A fitter who works on top of a stocker crane stands on platforms beside the mast and needs a handhold on its left and right walls, which makes 120 a year for 60 cranes. Each handhold joins two steel plates, 70 mm square, that lie on the wall with their centres 403 mm apart in height, each with an 8 mm vent hole 15 mm to the rear of its centre; measured outward from the plates' faces, a fall-arrest eye on the left wall reaches 58 mm and the stocker's shelves begin at 312 mm. Someone who slips may pull with 1,000 N along the aisle, anywhere on the handhold, and the surface must suit a clean room of ISO class 5.

One bent tube does the whole job: a U whose legs stand on the two plates, 403 mm apart, with no joint where the hand grips.

The tube is 22.2 mm thick with a 3.2 mm wall. Its axis runs 158 mm out from the plates, so the bar passes 88 mm outside the fall-arrest eye and leaves room for a hand and a hook. Bends of 60 mm radius leave 283 mm of straight grip.

That reach is also the lever. If one leg took the whole pull, bending at its foot would be 1,000 N x 158 mm / 801 mm³ = 197 MPa. S235 would keep less than a fifth in hand, so I take S355.

The legs end square and are welded to the plates over the vent holes, which let the hot air out of the closed tube. Powder coat follows the welding, so that it covers the seams too.

CAD program (CadQuery, mm):

```python
"""Grab handle. 1000 N across the loop at a corner put 122 N m on a foot: 153 MPa in the tube, and 1.1 kN on each of two of the four screws that hold the plate to the wall.

z = 0 is the plates' faces; z points outward from the wall and x up the mast. HANDLE_Z holds the legs' heights over the crane's track.
"""

import cadquery as cq

HANDLE_Z = (2497, 2900)
HANDLE_REACH = 158
HANDLE_BEND = 60
HANDLE_TUBE = (22.225, 3.2)


def span(pair):
    return abs(pair[1] - pair[0])


half = span(HANDLE_Z) / 2
path = (
    cq.Workplane("XZ")
    .moveTo(-half, 0)
    .lineTo(-half, HANDLE_REACH - HANDLE_BEND)
    .tangentArcPoint((-half + HANDLE_BEND, HANDLE_REACH), relative=False)
    .lineTo(half - HANDLE_BEND, HANDLE_REACH)
    .tangentArcPoint((half, HANDLE_REACH - HANDLE_BEND), relative=False)
    .lineTo(half, 0)
)

result = (
    cq.Workplane("XY", origin=(-half, 0, 0))
    .circle(HANDLE_TUBE[0] / 2)
    .circle(HANDLE_TUBE[0] / 2 - HANDLE_TUBE[1])
    .sweep(path)
)
```
